The top of a vertical square tube, 200 mm outside and 184 inside, needs closing against dust, and a loose sheet cap has to be fixed there. Measured from the tube's axis, the cap's outside runs from -133 to +175 mm sideways and from -118.8 mm in front to +96.2 behind; its sheet is 2 mm. Its back wall ends 2 mm above the tube's end, and its other walls reach 70 mm below it. It is held by two M5 screws in each side wall, 90 mm apart, which reach 10 mm past the sheet, with their line 5 mm above the tube's end. The cap must lift off for service and carries only itself. The ram moves at 300 mm/s. Output is 40 a year.

One plate does both jobs: it closes the tube and gives the cap its threads. I laser-cut it from 10 mm mild steel and weld it on the tube's end.

The thickness comes from the screws. They enter the plate's edges, and an M5 hole in the middle of 10 mm leaves 2.5 mm of steel above and below. Thinner sheet would need welded nuts. The threads are blind and run a little past the screw's tip.

The plate is 303 mm long, 1 mm less than the distance between the cap's side walls. A plate of the full 304 mm has no play: about 0.08 mm of paint on each of the four faces makes it 0.3 mm too long, and the cap jams where it must lift off. At 303 mm, with the paint on, the screws pull the side walls in by about 0.3 mm each. Front to back it is 209 mm, with 1 mm of play at each end, and the cap drops over it. It sits off the tube's axis as the cap does. At the back it passes the tube's inside edge by only 1.2 mm, which is enough to close it but must be watched when it is tacked. The weld runs under the plate, along the tube's front and sides. The back edge gets none: the cap's back wall comes down 1 mm behind it, to 2 mm above the tube, and a 4 mm fillet would stand 3 mm high there. A thin bead of sealant closes that joint; it goes in after the welded ram has been stress-relieved, since 580 C would burn it out. The corners have a 6 mm radius.

The part in CadQuery (millimetres):

```python
"""Ram lid, about its own centre, which lies 21 mm toward +x from the tube's axis and 11.3 mm in front of it (-y); z = 0 is the tube's end."""

import cadquery as cq

SHEET = 2
RIB = 10
PITCH = {5: 0.8}
CAP_X = (322, 630)
CAP_Y = (-507, -292)
CAP_SCREW_PITCH = 90
CAP_SCREW_D = 5
CAP_SCREW_LENGTH = 12


def blind(d, length):
    """Blind threads, two pitches past the screw's tip and drilled two more."""
    pitch = PITCH[d]
    seats = cq.Workplane("YZ", origin=((CAP_X[1] - CAP_X[0]) / 2, 0, RIB / 2)).rarray(CAP_SCREW_PITCH, 1, 2, 1)
    threads = seats.circle(d / 2).extrude(-(length + 2 * pitch))
    drills = seats.circle((d - pitch) / 2).extrude(-(length + 4 * pitch))
    return threads.union(drills)


cap_screws = blind(CAP_SCREW_D, CAP_SCREW_LENGTH)

lid = (
    cq.Workplane("XY")
    # 1 mm shorter than the cap's inside, and 2 mm narrower, so that the painted cap lifts off
    .box(CAP_X[1] - CAP_X[0] - 2 * SHEET - 1, CAP_Y[1] - CAP_Y[0] - 2 * SHEET - 2, RIB, centered=(True, True, False))
    .edges("|Z")
    .fillet(6)
    .cut(cap_screws)
    .cut(cap_screws.mirror("YZ"))
)

result = lid
```
